The pump motor of a pool robot hangs under a plate in a dry box, and its shaft goes up through the box lid into water. This part holds the shaft seals there. Heights are in mm above the plate, on the shaft axis.

- It must carry two lip seals, 8 × 16 × 5, in line with the motor.
- Motor: a pilot 13.95 across stands 2.3 above the plate. Shaft 8 across, 2,800 rpm.
- Three M3 screw heads, 5.6 across and 2.4 high, lie on the plate on a 27 circle.
- Lid: underside at 3, with a moulded hole that narrows from 44.06 across near its mouth to 43.93 at 9, where it ends. The joint must be tight at 0.2 bar.
- The plate is screwed up against four bosses of the lid, which end at 0, with this part between plate and lid.
- Impeller: underside at 39. Water must flow in freely below it.
- The motor loses 11 W, which has to reach the pool at 28 °C through this part.
- 20,000 a year, in chlorinated water.

Heat and alignment decide this one. Plastic would keep the 11 W in the box, so I take 6061 aluminium, anodised against the pool water. It lies broad on the plate, and its top stands in the water.

It is turned. The 14 mm pilot bore and the 16 mm seal seat are cut in one chucking, so the seals follow the motor and not the lid.

- A rim, 50 across and 3 thick, fills the gap between plate and lid. The bosses take the pull of the screws, so the rim is held in rather than clamped. Heat sink paste fills the 0.1 or so that tolerances may leave, at a cost of under 1 K.
- Above it a 43.7 mm body stands in the lid's hole, with about 0.25 of play near the top, where the hole is tightest. A 43.9 mm body would have only 0.05 there, less than a moulded hole of this size scatters, and some would jam. A groove with a 40.8 mm root takes a 40 × 2 O-ring, squeezed by about a fifth.
- A slim tower, 22 across, rises to 14 mm and holds both seals. It leaves the space around and above it open for the intake.
- Three pockets, 6.5 across and 2.8 deep, clear the screw heads underneath, so the face lies flat on the plate.

The model, in FreeCAD:

```python
"""Seal carrier. Holds the lip seals in line with the pilot of the pump motor. It lies on the pump plate in heat sink paste, and its top in the water, which takes the motor's 11 W at a rise of 6 K."""

import math
import FreeCAD as App
import Part
from FreeCAD import Vector

SEAL_D = 16
SEAL_W = 5
NOSE_D = 22
PUMP_PCD = 27
PUMP_PILOT = 14
CARRIER_RIM, CARRIER_D, CARRIER_H, CARRIER_TOWER = (50, 3), 44, 9, 14
CARRIER_GROOVE = (40.8, 5, 2.65)
HEAD_POCKET = (6.5, 2.8)


def polar(r, angle):
    return r * math.cos(math.radians(angle)), r * math.sin(math.radians(angle))


PUMP_HOLES = [polar(PUMP_PCD / 2, a) for a in (0, 120, 240)]

(rim_d, rim), (root_d, groove, width), r = CARRIER_RIM, CARRIER_GROOVE, CARRIER_D / 2 - 0.15  # clears the narrow end of the moulded hole
floor, tower, seal, pilot_r = CARRIER_TOWER - 2 * SEAL_W - 0.5, NOSE_D / 2, SEAL_D / 2, PUMP_PILOT / 2
profile = [
    (pilot_r + 0.4, 0), (rim_d / 2, 0), (rim_d / 2, rim), (r, rim), (r, groove), (root_d / 2, groove), (root_d / 2, groove + width), (r, groove + width), (r, CARRIER_H - 0.5), (r - 0.5, CARRIER_H),
    (tower, CARRIER_H), (tower, CARRIER_TOWER - 0.5), (tower - 0.5, CARRIER_TOWER), (seal + 0.5, CARRIER_TOWER), (seal, CARRIER_TOWER - 0.5), (seal, floor), (pilot_r, floor), (pilot_r, 0.4),
]
points = [Vector(x, 0, z) for x, z in profile]
carrier = Part.Face(Part.makePolygon(points + points[:1])).revolve(Vector(0, 0, 0), Vector(0, 0, 1), 360)

pocket_d, pocket_depth = HEAD_POCKET
carrier = carrier.cut([Part.makeCylinder(pocket_d / 2, pocket_depth, Vector(x, y, 0)) for x, y in PUMP_HOLES])

result = carrier
Part.show(result)
```
